The deck is the floor of a movable robot cell and carries the arm and a work table. Positions are in mm from the arm's vertical axis; the table lies towards −x.
- It is joined on top of a tube frame measuring 2,160 × 1,300 outside, with its rear edge at x = +395. The tubes are 50 wide; cross tubes lie at x = −1,520, −1,100, −685, −290 and +290.
- The arm's M16 bolts pass through at (−204, 0) and (210, ±198) into a thick plate below, 530 × 500, centred on the axis. Sleeves of 25 outside diameter round the rear two locate the arm.
- The table is held by M8 screws at x = −1,571 and −1,005, y = ±455, put in from above. The underside can't be reached there.
- A person may stand anywhere: 1,000 N.
- The edges are open to hands.
- 100 a year.

The deck has to be stiff between the tubes and hold threads of its own. S235 plate welds to the frame, and laser cutting gives the outline without tooling.

Apart from the bay under the arm, which the plate below stiffens, the widest gap between tubes is 370. At 10 thick, 1,000 N in its middle bends the plate by about 0.12 mm. The same 10 mm takes M8 threads tapped right through, so the table needs no nuts underneath.

The two rear arm holes are reamed to 25 for the sleeves and fix the arm's place and direction. The front hole is drilled to 18, so that its bolt only clamps and doesn't fight the sleeves.

Both faces have a 0.5 chamfer all round, and the corners a radius of 2.

The model, in build123d:

```python
"""Deck."""

import math
from collections import namedtuple
from build123d import *

Cut = namedtuple("Cut", "kind side at spots d depth core", defaults=[0])
PITCH = {3: 0.5, 4: 0.7, 5: 0.8, 6: 1, 8: 1.25, 10: 1.5, 12: 1.75, 16: 2}
WAY = {"+X": (1, 0, 0), "-X": (-1, 0, 0), "+Y": (0, 1, 0), "-Y": (0, -1, 0), "+Z": (0, 0, 1), "-Z": (0, 0, -1)}
LEAD = 0.5
EDGE_BREAK = 0.5  # on the deck's outer edges, above and below
DRILL_POINT = 140
DOT_POINT = 118


def polar(r, angle, about=(0, 0)):
    return about[0] + r * math.cos(math.radians(angle)), about[1] + r * math.sin(math.radians(angle))


def grid(us, vs):
    return [(u, v) for u in us for v in vs]


def oblong(u0, v0, u1, v1, r):
    """The corner circles of a rounded rectangle."""
    return [(u0 + r, v0 + r, r), (u1 - r, v0 + r, r), (u1 - r, v1 - r, r), (u0 + r, v1 - r, r)]


def above(side, at, height):
    return at + height * sum(WAY[side])


def lands_on_wall(tube, side, spots):
    """Holes for M8 screws that clamp one wall of a tube; their heads pass the other."""
    other = side.translate(str.maketrans("+-", "-+"))
    return [Cut("drill", face, above(face, 0, tube[1] / 2), spots, d, tube[2] + 1) for face, d in ((side, 9), (other, 14))]


DECK_L, DECK_W, DECK_T, DECK_REAR = 2160, 1300, 10, 395
DECK_X = DECK_REAR - DECK_L / 2
ARM_BOLTS = [(-204, 0), (210, -198), (210, 198)]  # three M16, the rear two through sleeves
TABLE_X = -1288
RUNNER_TUBE = (30, 30, 3, 4)
LEG_Y = 455
RUNNER_HOLES = lands_on_wall(RUNNER_TUBE, "-Z", grid((-283, 283), [0]))
TABLE_SCREWS = [(TABLE_X + x, y) for x, _ in RUNNER_HOLES[0].spots for y in (-LEG_Y, LEG_Y)]
DECK_CUTS = {
    "table screws": Cut("tap", "+Z", DECK_T, TABLE_SCREWS, 8, DECK_T + 3),
    "front bolt": Cut("drill", "+Z", DECK_T, ARM_BOLTS[:1], 18, DECK_T + 1),
    "sleeves": Cut("ream", "+Z", DECK_T, ARM_BOLTS[1:], 25, DECK_T + 1)}


def point(side, at, spot):
    """The point at this level along the side's axis, and at this spot on the other two."""
    spot = list(spot)
    spot.insert("XYZ".index(side[1]), at)
    return tuple(spot)


def facing(side, at=0, spot=(0, 0)):
    """A place whose z points to that side."""
    x_dir = {"+X": (0, 0, -1), "-X": (0, 0, 1)}.get(side, (1, 0, 0))
    return Plane(point(side, at, spot), x_dir, WAY[side]).location


def mouths(cut, lift=0):
    return [facing(cut.side, above(cut.side, cut.at, lift), spot) for spot in cut.spots]


def across(y):
    """The plane at this y, drawn in x and z; it looks to -y."""
    return Plane.XZ.offset(-y)


def polygon(points):
    face = Face(Wire.make_polygon(points))
    return face if face.normal_at().Z > 0 else Face(Wire.make_polygon(points[::-1]))


def half_section(points):
    return Plane.XZ * polygon(points)


def hull(circles):
    """The outline that a band takes round circles (u, v, radius), given anticlockwise. One of negative radius presses on its back."""
    pairs = list(zip(circles, circles[1:] + circles[:1]))
    normals = [math.degrees(math.atan2(b[1] - a[1], b[0] - a[0]) - math.acos((a[2] - b[2]) / math.dist(a[:2], b[:2]))) for a, b in pairs]
    edges = []
    for (a, b), n, following in zip(pairs, normals, normals[1:] + normals[:1]):
        edges.append(Edge.make_line(polar(a[2], n, a), polar(b[2], n, b)))
        edges.append(Edge.make_three_point_arc(*(polar(b[2], n + (following - n) % math.copysign(360, b[2]) * k, b) for k in (0, 0.5, 1))))
    return Face(Wire(edges))


def thread_pitch(cut):
    return cut.core or PITCH[cut.d]


def drill_size(cut):
    """The drill for a hole, and how deep its full diameter goes."""
    if cut.kind == "tap":
        return round(cut.d - thread_pitch(cut) + 0.01, 1), cut.depth + 3 * thread_pitch(cut)
    return (round(cut.d - 0.15, 2), cut.depth + 1) if cut.kind == "ream" else (cut.d, cut.depth)


def machined(*cuts):
    """The solids that these features take away."""
    solids = []
    for cut in cuts:
        r, floor = cut.d / 2, -cut.depth
        if cut.kind in ("face", "pocket", "slot"):
            plane = {"X": Plane.YZ.offset(cut.at), "Y": across(cut.at), "Z": Plane.XY.offset(cut.at)}[cut.side[1]]
            (u0, v0), (u1, v1) = cut.spots
            if cut.kind == "face":
                outline = polygon([(u0, v0), (u1, v0), (u1, v1), (u0, v1)])
            else:
                outline = hull(oblong(u0, v0, u1, v1, r) if cut.kind == "pocket" else [(u0, v0, r), (u1, v1, r)])
            solids.append(Solid.extrude(plane * outline, Vector(WAY[cut.side]) * floor))
            continue
        if cut.kind in ("drill", "tap", "ream"):
            d, depth = drill_size(cut)
            wall = [(r, 0), (r, floor)] + ([] if cut.kind == "drill" else [(d / 2, floor), (d / 2, -depth)])
            outline = [(0, 0), *wall, (0, -depth - d / 2 / math.tan(math.radians(DRILL_POINT / 2)))]
        elif cut.kind == "dot":
            outline = [(0, 0), (r, 0), (r, floor), (0, floor - r / math.tan(math.radians(DOT_POINT / 2)))]
        elif cut.kind == "seat":
            outline = [(0, 0), (r + LEAD, 0), (r, -LEAD), (r, floor), (0, floor)]
        elif cut.kind == "boss":
            outline = [(cut.core / 2 - LEAD, 0), (r, 0), (r, floor), (cut.core / 2, floor), (cut.core / 2, -LEAD)]
        else:
            inner = cut.core / 2 if cut.kind == "ring" else 0
            outline = [(inner, 0), (r, 0), (r, floor), (inner, floor)]
        tool = Solid.revolve(half_section(outline), 360, Axis.Z)
        solids += [place * tool for place in mouths(cut)]
    return solids


def machine(*cuts):
    """Takes these features out of the piece that is being built, one after the other."""
    for cut in cuts:
        add(machined(cut), mode=Mode.SUBTRACT)


with BuildPart() as deck:
    with BuildSketch(), Locations((DECK_X, 0)):
        RectangleRounded(DECK_L, DECK_W, 2)
    extrude(amount=DECK_T)
    chamfer(deck.edges().filter_by(Plane.XY), EDGE_BREAK)
    machine(*DECK_CUTS.values())

result = deck.part
```
